An operator must see from outside whether a sealed transformer has lost oil. A coloured marker on a float shows it, under a clear cover that holds the oil in.

Heights are from the top of the tank's lid.

- The cover screws into a socket: M24 x 1.5 internal thread, from 8 up to the rim at 16. The socket's floor is at 5.
- A flat rubber ring, 23.5 outside and 17.5 inside, lies on that floor and is squeezed to 1.5.
- The marker is 15 in diameter and 32 long. Its foot travels from 5 to 30, and it must never jam.
- Oil at up to 100 °C inside; sun, rain and −25 °C outside.
- Pressure: up to 33 kPa.
- 600 a year.

Clear, tight and steady in oil at 100 °C: that rules out acrylic, which softens near there. I choose polysulphone (PSU), moulded as one closed cup, so the only joint is the one at the socket. Sunlight yellows it and makes it brittle, so it must be changed in time, before it cracks and lets the oil out.

The foot is at 6.5, where it squeezes the ring to 1.5, and the M24 x 1.5 thread runs from there to the socket's rim. The top is at 68 and the roof 3 thick, so the marker, which reaches 62, keeps 3 of air or oil above it.

The bore is 18 at the foot and narrows by 1° for the mould; at the marker's highest point it is still about 16. The outside tapers the same way, which keeps the wall near 3 and helps it to cool evenly. At 33 kPa the wall sees only about 0.1 MPa. The roof's edges are rounded, 3 outside and 1 inside.

The part in OpenSCAD (millimetres):

```openscad
// Gauge glass.

$fn = 96;
eps = 0.01;

SQUEEZED = 0.75;  // share of the rubber ring's thickness that is left under the foot
THIN_SEAL_T = 2;
THIN_GAP = THIN_SEAL_T * SQUEEZED;
DRAFT_ANGLE = 1;
DRAFT = tan(DRAFT_ANGLE);  // of moulded walls
GAUGE_H = 16;
GAUGE_FLOOR = 5;
GLASS_D = 24;
GLASS_BORE = 18;
GLASS_TOP = 68;
GLASS_ROOF = 3;

r = GLASS_D / 2;
bore = GLASS_BORE / 2;
foot = GAUGE_FLOOR + THIN_GAP;
roof = GLASS_TOP - GLASS_ROOF;

// Half profile: straight from bottom to start, then drafted up to a rounded top edge
module drafted_profile(radius, bottom, start, top, rounding) {
    hull() {
        polygon([[0, bottom], [radius, bottom], [radius, start], [0, top]]);
        translate([radius - DRAFT * (top - rounding - start) - rounding / cos(DRAFT_ANGLE), top - rounding])
            circle(r = rounding);
    }
}

rotate_extrude()
    difference() {
        drafted_profile(r, foot, GAUGE_H, GLASS_TOP, 3);
        drafted_profile(bore, foot - eps, foot, roof, 1);
    }
```
